In a small screw-driven lift, a gearmotor sits beside the ball screw and drives it by a toothed belt. This part holds the motor and also closes the screw's bearing housing.

From the screw's axis, x toward the motor:
- Housing face: four M5 threads at x ±21, y +1 and +12.
- Bearings: 28 mm outside, standing 0.15 mm proud of that face. Their locknut, 21 mm across, passes through.
- Motor: axis at x = 50, 42 mm across, 20 mm pilot, four M4 on a 35 mm circle. Motor and housing are on the same side.
- The belt needs 1 mm of adjustment either way.
- The lift's base lies 22 mm below the axis.

The working load goes into the housing. Only if the lift is driven against its bottom stop do the bearings push on this part, with up to 7 kN. Make 120 a year.

The fault load decides the material. The bearing ring pushes with 7 kN between two rows of screws 42 mm apart, and beside the bore only 18 mm of width is left. As a simple beam, 3.5 kN x 12.7 mm on 18 x 6.35 mm gives about 370 MPa. Aluminium would fail outright. S355 is at its yield point, and the clamped screw rows relieve it somewhat. I accept that for a rare fault and want it tested.

Tightening the screws against a bare housing is worse. The bearings stand 0.15 mm proud, so the screws bend the plate over them before it meets the housing. By the same beam that takes about 12 kN and 630 MPa, and four M5 screws at their usual torque pull more than 12 kN together. The plate would yield and tilt the motor. So each screw carries a shim ring, 5 x 10 mm, between plate and housing. Its thickness is chosen once the step is measured on the fitted bearings, to leave 0.03 mm: for 0.15 mm, rings of 0.12 mm. That leaves about 125 MPa from tightening. The motor still tilts with the plate's slope at the screws, by the same beam about 0.16 degrees, and a toothed belt takes about a quarter of a degree. At 0.05 mm it would be 0.26 degrees, too much.

The plate is 104 x 42 x 6.35 mm, laser-cut, drilled for the motor's screws and zinc-plated. At 42 mm it clears the lift's base by 1 mm.

The bore is 24 mm: it passes the locknut and still laps 2 mm over the bearing's outer ring, or 1 mm on one side when the plate is slid to its end. The four M5 holes are slots with 2 mm of run, so the whole plate slides with the motor to tension the belt. A 20.3 mm hole locates the motor's pilot.

The model, in OpenSCAD:

```openscad
// Motor plate. About the screw; x runs toward the motor, y up. It slides on its four screws to tension the belt.

$fn = 96;

PLATE = 6.35;
CLEAR_4 = 4.5;
CLEAR_5 = 5.5;

MOTOR_PLATE_SCREWS = [for (y = [-21, 21], z = [1, 12]) [y, z]];  // each with a shim ring between plate and housing
LIFT_MOTOR_Y = 50;
LIFT_MOTOR_D = 42;
LIFT_MOTOR_PCD = 35;
LIFT_PILOT = 20;
BELT_TAKE_UP = 2;

// Points on a bolt circle.
function ring(d, count, start = 0) =
    [for (k = [0 : count - 1])
        let (a = start + 360 * k / count)
        [d / 2 * cos(a), d / 2 * sin(a)]];

module rounded_rectangle(size, r) {
    offset(r = r)
        square([size.x - 2 * r, size.y - 2 * r], center = true);
}

module slot(length, d) {
    hull()
        for (x = [-length / 2, length / 2])
            translate([x, 0])
                circle(d = d);
}

module holes(places, d) {
    for (p = places)
        translate(p)
            circle(d = d);
}

linear_extrude(height = PLATE)
    difference() {
        translate([(LIFT_MOTOR_Y - 6) / 2, 0])
            rounded_rectangle([LIFT_MOTOR_Y + 54, LIFT_MOTOR_D], 4);
        for (p = MOTOR_PLATE_SCREWS)
            translate(p)
                slot(BELT_TAKE_UP, CLEAR_5);
        holes([[0, 0]], 24);
        translate([LIFT_MOTOR_Y, 0]) {
            holes([[0, 0]], LIFT_PILOT + 0.3);
            holes(ring(LIFT_MOTOR_PCD, 4, 45), CLEAR_4);
        }
    }
```
